Two ball bearings carry a drone's rotor shaft. A screw in the shaft's end pulls their inner rings together, and something must stand between those rings and turn with them.

- Shaft: 12 mm, ground.
- Inner rings: 17 mm outside diameter. The outer rings start at 17.4 mm and stand still.
- The outer rings rest on housing shoulders 13 mm apart, facing away from each other.
- Clamping force: up to 4,000 N.
- Speed: up to 3,050 rpm. Damp air gets in.
- Annual need: 600.

Length is what counts here. The outer rings sit on shoulders 13 mm apart, so the sleeve is 13 mm long too. If it were shorter, the screw would draw the inner rings together and squeeze the balls against those shoulders.

It is turned and parted from 303 stainless bar, which machines freely and does not rust beside the bearings. Facing on the lathe makes both ends square to the bore, so the rings are not tilted.

The outside is 16 mm: it bears on most of the inner ring's face but stays 0.7 mm clear of the still outer ring. The 12.2 mm bore slides over the shaft without steering it; the bearings do that. The 4,000 N presses on 84 mm², 48 MPa, so the sleeve hardly shortens.

The model, in CadQuery:

```python
"""Bearing spacer."""

import cadquery as cq

MOUNT_TOP = 9
MOUNT_FLOOR = 3
BEARING_W = 8
HUB_LOW, HUB_TOP = MOUNT_TOP - MOUNT_FLOOR, 35  # stator hub
SPACER_D = 16
SPACER_L, SPACER_BORE = HUB_TOP - HUB_LOW - 2 * BEARING_W, 12.2

result = (
    cq.Workplane("XY")
    .circle(SPACER_D / 2)
    .circle(SPACER_BORE / 2)
    .extrude(SPACER_L)
)
```
